- Holds a grinder's 240 V switchgear in a drawer that slides 250 mm.
- Datum: front face, middle, underside; right is plus.
- Runners: ledges reach 16 mm under each side; 300 mm between their walls, 130.5 high.
- A 1.5 mm cover panel hangs down the front, slopes back at 30° from 30 mm up, lies level at 128 and turns down behind, 340 back. Its screws (3.5 mm): front ±120, 16 up; rear ±110, 116 up. A pull's 8 mm screw heads stand behind it at 40 and 104, 16 up; the panel is lowered on with them.
- Device rail: M4 at ±115, 180 back. The tallest device reaches 102.5 up.
- Wiring ducts: M4 at -102.5 and 82.5, 92 back; -2.5 and 82.5, 270 back.
- Earth: M4 at -122, 145 back.
- Rear: four M16 cord glands from -112 to -4, 45 up.
- Abrasive dust outside. 60 a year.

Live terminals must be kept from abrasive dust, so the tray is one deep pan, 340 x 296 x 128 mm, laser-cut and bent from 1.5 mm DC01 with its corners closed to 0.2 mm. The tallest device reaches 102.5 mm, which leaves 25.5 under the cover. The width leaves 2 mm to each runner's wall.

The front wall is only 29 mm high, and the sides slope back from it at 30° under the panel. One straight cut, from the front wall's inside to 2 mm behind the panel's upper bend, would leave a slit of 1.8 mm under the slope, 113 mm long on each side. So the sides are cut apart from the front wall: their edges run parallel to the panel's slope, 0.5 mm off it, and are eased only at the top, where the bend needs room. Fine dust can still enter by the 0.5 mm that is left. The panel's designer is asked for a strip of closed-cell foam, 1 mm thick and 10 mm wide, stuck under the panel along each slit, where the side's edge presses it to half its thickness. The bend reliefs also leave a hole 3.75 mm square in each bottom corner, which is filled with seam sealer before the tray is painted. Two slots, 10 mm wide and open at the top, let the pull's screw heads down as the panel is lowered on. The rear wall is cut 2 mm low, because its edge would otherwise foul the inside of the panel's bend. The same cut leaves a notch in the top of each side, 3 mm long and 2 mm deep, which dust can enter; the panel's designer is asked for a piece of such foam there, 3 mm thick and cut to the notch's length, which is pressed down by a third. The panel has none of this foam yet, and until it is fitted the slits and notches stay open to dust. The model doesn't show the sealer either.

Rail standoffs and M4 studs are pressed into holes in the floor, so no screw heads stand out below. The tray is painted, but the earth point and the standoffs' seats are masked, as paint would insulate them.

The part in build123d (millimetres):

```python
"""Drawer tray.

The origin is the middle of its underside, 170 behind the front face; x points to the front, y to the right.
The x values given for rail, ducts, earth and screws count from the front face.
"""

import math
from functools import cache
from build123d import *

X, Y, Z, ORIGIN = Vector(1, 0, 0), Vector(0, 1, 0), Vector(0, 0, 1), (0, 0, 0)
CUT = Mode.SUBTRACT
WALL_T = 1.5
DRAWER_L = 340
DRAWER_W = 296
DRAWER_H = 128
PANEL_SLOPE = 30
PANEL_FOOT = 30
PULL_Y, PULL_CENTRES = 72, 64  # the pull's middle, and the distance between its screws
DRAWER_GLAND_YS = (-112, -76, -40, -4)
DRAWER_GLAND_Z = 45
DIN_X = -180
DIN_Z = 10
DUCT_STUD_IN = 20
DUCTS = {"Front": (-92, -10, 225), "Rear": (-270, 40, 125)}  # middle and length, before and behind the rail
TRAY_EARTH_AT = (-145, -122, 0)


def facing(place, way):
    """A frame at place whose z points along way."""
    way = Vector(way)
    return Plane(origin=place, x_dir=Y if abs(way.X) > 0.5 else X, z_dir=way).location


PANEL_RUN = (DRAWER_H - PANEL_FOOT) * math.tan(math.radians(PANEL_SLOPE))


def block(xs, ys, zs, mode=Mode.ADD, r=0):
    """A box between the given limits; r rounds its upright edges."""
    with BuildSketch(Plane.XY.offset(min(zs))) as plan:
        with Locations((sum(xs) / 2, sum(ys) / 2)):
            Rectangle(abs(xs[1] - xs[0]), abs(ys[1] - ys[0]))
        if r:
            fillet(plan.vertices(), r)
    extrude(plan.sketch, abs(zs[1] - zs[0]), dir=Z, mode=mode)


def figure(plane, outline):
    """A sketch through corners of (u, v), or (u, v, size): a positive size rounds the corner, a negative one chamfers it."""
    with BuildSketch(plane) as section:
        with BuildLine():
            Polyline([p[:2] for p in outline], close=True)
        make_face()
        for u, v, size in (p for p in outline if len(p) == 3 and p[2]):
            corner = section.vertices().sort_by_distance((u, v, 0))[0]
            if size > 0:
                fillet(corner, size)
            else:
                chamfer(corner, -size)
    return section.sketch


def prism(axis, outline, span, mode=Mode.ADD):
    """An outline drawn along an axis; u, v are y, z for X; x, z for Y; x, y for Z."""
    plane, way = {"X": (Plane.YZ, X), "Y": (Plane.XZ, Y), "Z": (Plane.XY, Z)}[axis]
    extrude(figure(Plane(way * span[0], plane.x_dir, plane.z_dir), outline), span[1] - span[0], dir=way, mode=mode)


def turned(profile, at=ORIGIN, way=Z, mode=Mode.ADD, arc=(0, 360)):
    """A closed outline of (r, z) revolved about way."""
    frame = Plane(facing(at, way) * Rot(0, 0, arc[0]))
    revolve(figure(Plane(frame.origin, frame.x_dir, -frame.y_dir), profile), Axis(frame.origin, frame.z_dir), arc[1] - arc[0], mode=mode)


def boss(d, places, way, length, mode=Mode.ADD):
    with Locations(*[facing(p, way) for p in places]):
        Cylinder(d / 2, length, align=(Align.CENTER, Align.CENTER, Align.MIN), mode=mode)


def drill(d, places, way, depth):
    boss(d, places, way, depth, CUT)


def hexagon(flats, place, way, length, mode=Mode.ADD):
    with BuildSketch(Plane(facing(place, way))) as section:
        RegularPolygon(flats / 2, 6, major_radius=False)
    extrude(section.sketch, length, dir=way, mode=mode)


def slot(width, start, end, way, depth, mode=CUT):
    """A round-ended slot between two centres."""
    start, end = Vector(start), Vector(end)
    with BuildSketch(Plane((start + end) / 2, end - start, way)) as section:
        SlotCenterToCenter((end - start).length, width)
    extrude(section.sketch, depth, dir=way, mode=mode)


def both(half, middle=0):
    return middle - half, middle + half


def u_section(width, leg, t):
    """Sheet bent to a U at an inside radius of one thickness."""
    a, b = width / 2, width / 2 - t
    return [(-a, leg), (-a, 0, 2 * t), (a, 0, 2 * t), (a, leg), (b, leg), (b, t, t), (-b, t, t), (-b, leg)]


def pan(width, length, depth, t):
    """Sheet with four flanges bent up, corners relieved and closed to 0.2."""
    prism("Y", u_section(width, depth, t), both(length / 2 - 2.5 * t))
    prism("X", u_section(length, depth, t), both(width / 2 - 2.5 * t))
    for side in (-1, 1):
        block(both(width / 2), (side * length / 2, side * (length / 2 - t)), (2 * t, depth))
        block((side * width / 2, side * (width / 2 - t)), both(length / 2 - t - 0.2), (2 * t, depth))


CAP_HEAD = {3: (5.5, 2.5), 4: (7, 3), 5: (8.5, 4), 6: (10, 5), 8: (13, 6), 10: (16, 8)}  # head, key
CLEARANCE = {3: 3.4, 3.5: 4, 4: 4.5, 5: 5.5, 6: 6.6, 8: 9, 10: 11, 12: 13.5}
HEXAGON = {4: (7, 3.2, 2.8), 5: (8, 4.7, 3.5), 6: (10, 5.2, 4), 8: (13, 6.8, 5.3), 10: (16, 8.4, 6.4), 12: (18, 10.8, 7.5), 16: (24, 14.8, 10)}  # flats, nut, head
ROUND_HEAD = {3: (5.6, 2.4), 3.5: (6.6, 2.9), 4: (8, 3.1), 5: (9.5, 2.75), 6: (10.5, 3.3), 8: (14, 4.4)}


@cache
def make_screw(kind, d, length):
    with BuildPart() as screw:
        if kind == "TAPPING":
            turned([(0, 0), (d / 2, 0), (d / 2, 0.8 * d - length), (0.35, -length), (0, -length)])
        else:
            turned([(0, 0), (d / 2, 0), (d / 2, 0.5 - length), (d / 2 - 0.5, -length), (0, -length)])
        if kind == "ISO4762":
            head, key = CAP_HEAD[d]
            turned([(0, 0), (head / 2, 0), (head / 2, 0.9 * d), (0.45 * head, d), (0, d)])
            hexagon(key, (0, 0, d), -Z, 0.55 * d, CUT)
        elif kind == "ISO4017":
            hexagon(HEXAGON[d][0], ORIGIN, Z, HEXAGON[d][2])
        elif kind == "ISO4026":
            hexagon(d / 2, ORIGIN, -Z, 0.5 * d, CUT)
        else:
            head, high = ROUND_HEAD[d]
            rim = (0.15 if kind == "ISO7380" else 0.45) * high
            turned([(0, 0), (head / 2, 0), (head / 2, rim), (0.38 * head, (rim + 2 * high) / 3), (0.22 * head, high), (0, high)])
            hexagon(0.6 * d, (0, 0, high), -Z, 0.6 * high, CUT)
    return screw.part


class Screws:
    """A pattern of like screws: places are under the heads, way is where the shanks point."""

    def __init__(self, kind, d, length, places, way):
        self.kind, self.d, self.length, self.places, self.way = kind, d, length, places, way

    def moved(self, frame):
        """The same screws as seen from another frame."""
        return Screws(self.kind, self.d, self.length, [(frame * Pos(p)).position for p in self.places], (frame * Pos(self.way)).position - frame.position)

    @property
    def hole(self):
        return CLEARANCE[self.d]

    @property
    def counterbore(self):
        return math.ceil(CAP_HEAD[self.d][0] + 1)

    @property
    def tips(self):
        return [Vector(p) + self.way * self.length for p in self.places]

    def clear(self, sink=0, depth=None, corner=0):
        drill(self.hole, self.places, self.way, depth or self.length)
        for place in self.places if sink else ():
            turned([(0, 0), (self.counterbore / 2, 0, corner), (self.counterbore / 2, sink), (0, sink)], place, -self.way, CUT)

    def tap(self, beyond=3):
        drill(round(0.77 * self.d, 1) if self.kind == "TAPPING" else self.d, self.places, self.way, self.length + beyond)

    def at(self, frame=Location()):
        return [frame * facing(p, -self.way) * make_screw(self.kind, self.d, self.length) for p in self.places]

    def under(self, frame, grip, piece):
        """A nut or washer on each shank, grip from the head."""
        return [frame * facing(Vector(p) + self.way * grip, self.way) * piece for p in self.places]

    @property
    def name(self):
        return f"{self.kind} {'' if self.kind == 'TAPPING' else 'M'}{self.d:g}x{self.length:g}"


PAN = "ISO7045"
TAPPING = "TAPPING"
DUCT_STUDS = [(x, end, 0) for x, y, length in DUCTS.values() for end in both(length / 2 - DUCT_STUD_IN, y)]
PANEL_FRONT_SCREWS = Screws(TAPPING, 3.5, 9.5, [(WALL_T, y, 16) for y in both(120)], -X)
PANEL_REAR_SCREWS = Screws(TAPPING, 3.5, 9.5, [(-DRAWER_L - WALL_T, y, DRAWER_H - 12) for y in both(110)], X)
PULL_SCREWS = Screws(PAN, 4, 10, [(0, y, 16) for y in both(PULL_CENTRES / 2, PULL_Y)], X)
DIN_SCREWS = Screws(PAN, 4, 8, [(DIN_X, y, DIN_Z + 1) for y in both(115)], -Z)

with BuildPart() as tray:
    pan(DRAWER_L, DRAWER_W, DRAWER_H, WALL_T)  # seam sealer fills the reliefs in its bottom corners
    front = DRAWER_L / 2
    # The sides run 1 below the panel's slope, which is 0.5 square to it, and are eased at its upper bend; the front wall is cut level
    prism("Y", [(front, PANEL_FOOT - 1), (front, DRAWER_H), (front - PANEL_RUN - 1, DRAWER_H), (front - PANEL_RUN, DRAWER_H - 1)], both(DRAWER_W), CUT)
    block((front - WALL_T, front), both(DRAWER_W / 2 - WALL_T), (PANEL_FOOT - 1, DRAWER_H), CUT)
    block((-front, 3 - front), both(DRAWER_W), (DRAWER_H - 2, DRAWER_H), CUT)  # clears the panel's rear bend; the notch that it leaves in each side needs foam
    drill(16.3, [(-front, y, DRAWER_GLAND_Z) for y in DRAWER_GLAND_YS], X, WALL_T)
    for screws in (PANEL_FRONT_SCREWS, PANEL_REAR_SCREWS):
        screws.moved(Pos(front, 0, 0)).tap(0)
    drill(7.1, [(front + x, y, 0) for x, y, _ in DIN_SCREWS.places], Z, WALL_T)
    drill(4, [(front + x, y, 0) for x, y, _ in (*DUCT_STUDS, TRAY_EARTH_AT)], Z, WALL_T)
    for _, y, z in PULL_SCREWS.places:
        slot(10, (front, y, z), (front, y, PANEL_FOOT + 5), -X, WALL_T)

result = tray.part
```
